This is the wheel-side half of a 24 mm square robot motor's front housing. From the output axis, x toward the rear and z from the motor's nominal back, the other half meets it at z 8.2 with 3.6 mm hooks at x −6 and 8, y ±10.4, barbs at z 12.55, and a 2.2 mm screw at (14.4, −8); the rear shell meets it at x 20, notched as far as x 21.8 for a tab 12 mm wide that narrows to 8.4, with barbs at (18.4, ±8.8) rising to z 22.9; a 6.0 mm journal (7.2 above z 22.6) turns under a disc from z 24.9, with a 23.6 mm plate at 26.5 and kit pins 8 mm off the axis, whose 5.3 mm lips reach down to z 24.15; and 1.2 mm gear pins end at z 20.5, at (11.0, 2.4) and (19.4, 0), over gears up to z 16.3. Kit pins in both flanks at x ±8, z 20 need shoulders 7.0 mm deep; the journal bears 17 N, the first gear pin 12 N; falls are 0.75 m; 300,000 yearly.

Hooks, barbs and falls ask for a tough plastic, so the case is injection moulded in PC-ABS, with slides for the flanks, the front and the hook windows. Its flanks are 1.5 mm thick.

The output runs in a 6.25 mm bore, 5.7 mm long, in a boss between the blocks that hold the kit pins. Behind each pin's shoulder a trough lets the lips spread; it opens toward the seam, so the main core forms it.

Two posts come down to z 16.45, 0.15 mm above the gears, and hold the steel pins 4 mm deep. A rib ties the first post to the nearest block against its 12 N.

Four windows 4.4 mm wide take the hooks, and shallow seats in the ceiling take the shell's barbs. One post takes the screw. A thin ring rises to z 26.3 round the disc, 0.2 mm below its plate, and closes the gap to the eye.

CAD program (CadQuery, mm):

```python
"""Medium case."""

import math
import cadquery as cq

M = 8  # module
PLAY = 0.1  # every face stands back from the grid by this
THICK = M - 2 * PLAY
BORE = 4.85
SINK_D, SINK_H = 6.2, 0.8  # its counterbore
LEAD_IN = 0.15
GRIP = THICK - SINK_H  # from a hole's mouth to the shoulder that a pin's lips catch
LIP_ROOM_R, LIP_ROOM_T = 2.78, 1  # the room behind a hole's shoulder, in which a pin's lips spread
DRAFT = 0.6
SLOPE = math.tan(math.radians(DRAFT))
MEDIUM = 1.5 * M  # half width
MOTOR_FRONT, MOTOR_REAR, MOTOR_H = -1.5 * M + PLAY, 7.5 * M - PLAY, 3 * M
ROW_Z = MOTOR_H - M / 2  # the row of side holes
SEAM_Z, SEAM_X, TAB_X = 8.2, 20, 21.8
WALL, FLOOR = 1.5, 1.7
BLOCK = 3.4  # wall round a side hole, inside the housing
SKIRT_R, SKIRT_Z = 11.85, 26.3
DISC_Z = 24.9
WINDOW_W = 4.4
WINDOW_Z = (12.4, 14.4)
TONGUE_X = 17.8
TONGUE_W = 2.8
TONGUE_BARB = 0.6
BARB_L = 1.2
TONGUE_IN = 1.8
MOTOR_SCREW, SCREW_SEAT = (14.4, -8), 6.9
MIDDLING = 0.45
COARSE = 0.5
PINION = 9
MIDDLE_TEETH = 30
OUTPUT_TEETH = 36
MIDDLE_Y = 2.4
MIDDLE_AT = (math.sqrt((COARSE * (OUTPUT_TEETH + PINION) / 2) ** 2 - MIDDLE_Y**2), MIDDLE_Y)
CROWN_AT = (MIDDLE_AT[0] + math.sqrt((MIDDLING * (MIDDLE_TEETH + PINION) / 2) ** 2 - MIDDLE_Y**2), 0)
GEAR_TOP = 16.3
GEAR_PIN_D = 1.2
GEAR_PIN_L = 16
GEAR_PIN_Z = 4.5
POST_R = 1.55
DISC_JOURNAL = 6
DISC_NECK = 7.2
RUNNING = 0.25


def drafted(x0, x1, y0, y1, z0, z1):
    """A block or pocket that narrows from z0 toward z1 by the draft."""
    length, width = abs(x1 - x0), abs(y1 - y0)
    lean = abs(z1 - z0) * SLOPE
    return (
        cq.Workplane("XY", origin=((x0 + x1) / 2, (y0 + y1) / 2, z0))
        .rect(length, width)
        .workplane(offset=z1 - z0)
        .rect(length - 2 * lean, width - 2 * lean)
        .loft(ruled=True)
    )


def post(at, radius, z0, z1):
    """A round post or cored hole with this radius at its far end z1."""
    height = abs(z1 - z0)
    return cq.Workplane(
        obj=cq.Solid.makeCone(
            radius + height * SLOPE, radius, height, cq.Vector(*at, z0), cq.Vector(0, 0, math.copysign(1, z1 - z0))
        )
    )


def turned(points):
    """A solid of revolution about z from (radius, z) points."""
    return cq.Workplane("XZ").polyline(points).close().revolve(360, (0, 0), (0, 1))


def mouth(narrow):
    """Half profile of a pin hole from its face inward, ending at its narrowest place."""
    wide = BORE / 2 + (narrow - SINK_H) * SLOPE
    return [(SINK_D / 2 + 0.03, 0), (SINK_D / 2 - 0.03, -SINK_H), (wide + LEAD_IN, -SINK_H), (wide, -SINK_H - LEAD_IN), (BORE / 2, -narrow)]


SHOULDER_HOLE = turned([(0, 0), *mouth(GRIP), (BORE / 2, -GRIP - LIP_ROOM_T / 2), (0, -GRIP - LIP_ROOM_T / 2)])  # ends in a lip room


def lip_room(half, z):
    """A trough along y, open toward the seam, in which the lips of two opposite pins spread."""
    height = z - SEAM_Z
    lean = height * SLOPE
    wide = LIP_ROOM_R + lean
    return (
        cq.Workplane("XZ", origin=(0, 0, z))
        .moveTo(-LIP_ROOM_R, 0)
        .threePointArc((0, LIP_ROOM_R), (LIP_ROOM_R, 0))
        .lineTo(wide, -height)
        .lineTo(-wide, -height)
        .close()
        .extrude(half + 1, both=True)
        .intersect(drafted(-M, M, -half - lean, half + lean, SEAM_Z, z + M / 2))
    )


def pin_seat(at, z0, z1, play, lead):
    """A blind hole for a gear pin, with a lead-in at z0: the holes of cover and case trap the pin."""
    r = GEAR_PIN_D / 2 + play
    return turned([(0, z1), (r, z1), (r, z0 + lead), (r + lead, z0), (0, z0)]).translate((*at, 0))


half = MEDIUM
inner = half - PLAY - WALL
lane = half - PLAY - GRIP  # half the room between the blocks that hold the side holes
bay = M + BLOCK + 0.2

row_top, ceiling, top = ROW_Z - BLOCK, MOTOR_H - FLOOR, MOTOR_H - PLAY

# The outside of the motor's white front, above the seam
outline = (
    cq.Workplane("XY", origin=(0, 0, SEAM_Z))
    .polyline(
        [
            (MOTOR_FRONT - 1, -half),
            (SEAM_X, -half),
            (SEAM_X, -6),
            (TAB_X, -4.2),
            (TAB_X, 4.2),
            (SEAM_X, 6),
            (SEAM_X, half),
            (MOTOR_FRONT - 1, half),
        ]
    )
    .close()
    .extrude(MOTOR_H - SEAM_Z)
)
case = (
    cq.Workplane("XY", origin=((MOTOR_FRONT + MOTOR_REAR) / 2, 0, MOTOR_H / 2))
    .box(MOTOR_REAR - MOTOR_FRONT, 2 * (half - PLAY), MOTOR_H - 2 * PLAY)
    .edges("|Y")
    .fillet(THICK / 2)
    .intersect(outline)
)

case = (
    case.union(post((0, 0), SKIRT_R - 0.03, ROW_Z, SKIRT_Z))
    .cut(post((0, 0), SKIRT_R - 1, SKIRT_Z, top))
    .union(post((0, 0), 4.9, top, DISC_Z - 0.15))
)

# Hollows from the seam: full width as far as the hole blocks, then between them and behind them
case = (
    case.cut(drafted(MOTOR_FRONT + WALL, TAB_X + 2, -inner, inner, SEAM_Z, row_top))
    .cut(drafted(MOTOR_FRONT + 2.5, TAB_X + 2, -lane, lane, SEAM_Z, ceiling))
    .cut(drafted(bay, TAB_X + 2, -inner, inner, SEAM_Z, ceiling))
    .union(drafted(-5, 5, -5.2, 5.2, ceiling, row_top))
)

# One row of holes in both flanks; each opens into a trough
trough = lip_room(lane, ROW_Z)
for x in (-M, M):
    case = case.cut(trough.translate((x, 0, 0)))
for s in (-1, 1):
    side_hole = SHOULDER_HOLE.rotate((0, 0, 0), (1, 0, 0), -90 * s)
    for x in (-M, M):
        case = case.cut(side_hole.translate((x, s * (half - PLAY), ROW_Z)))

case = case.cut(post((0, 0), (DISC_JOURNAL + RUNNING) / 2, DISC_Z, row_top))
case = case.cut(post((0, 0), DISC_NECK / 2 + 0.2, DISC_Z, ceiling))

# Ties the middle gear's post to the hole block, along the force of the last mesh
case = case.union(drafted(MIDDLE_AT[0], MIDDLE_AT[0] + 1.3, MIDDLE_Y, lane + 2, ceiling + 0.5, row_top))
for at in (MIDDLE_AT, CROWN_AT):
    case = case.union(post(at, POST_R, ceiling + 0.5, GEAR_TOP + 0.15))
    case = case.cut(pin_seat(at, GEAR_TOP + 0.15, GEAR_PIN_Z + GEAR_PIN_L + 0.2, 0.02, 0.35))

case = case.union(post(MOTOR_SCREW, 2.1, ceiling, SEAM_Z))
case = case.union(drafted(MOTOR_SCREW[0] - 1.2, MOTOR_SCREW[0] + 1.2, MOTOR_SCREW[1], 0.8 - half, ceiling, SEAM_Z))
for s in (-1, 1):  # coring between the side holes
    case = case.cut(drafted(BLOCK + 0.2 - M, M - BLOCK - 0.2, s * 4.6, s * (inner - 0.15), row_top, ceiling))
case = case.cut(post(MOTOR_SCREW, 0.85, SEAM_Z, SCREW_SEAT + 10.5))

# Where the barbs of the shell's tongues lie in the ceiling
for s in (-1, 1):
    case = case.cut(
        drafted(
            TONGUE_X - 0.1,
            TONGUE_X + BARB_L + 0.03,
            s * (half - TONGUE_IN + 0.05),
            s * (half - TONGUE_IN - TONGUE_W - 0.1),
            ceiling,
            ceiling + TONGUE_BARB,
        )
    )

# Windows for the hooks
window = cq.Workplane("XY").box(WINDOW_W, WALL + 0.2, WINDOW_Z[1] - WINDOW_Z[0])
for x in (-6, M):
    for s in (-1, 1):
        case = case.cut(window.translate((x, s * (half - PLAY - (WALL + 0.2) / 2), sum(WINDOW_Z) / 2)))

result = case
```
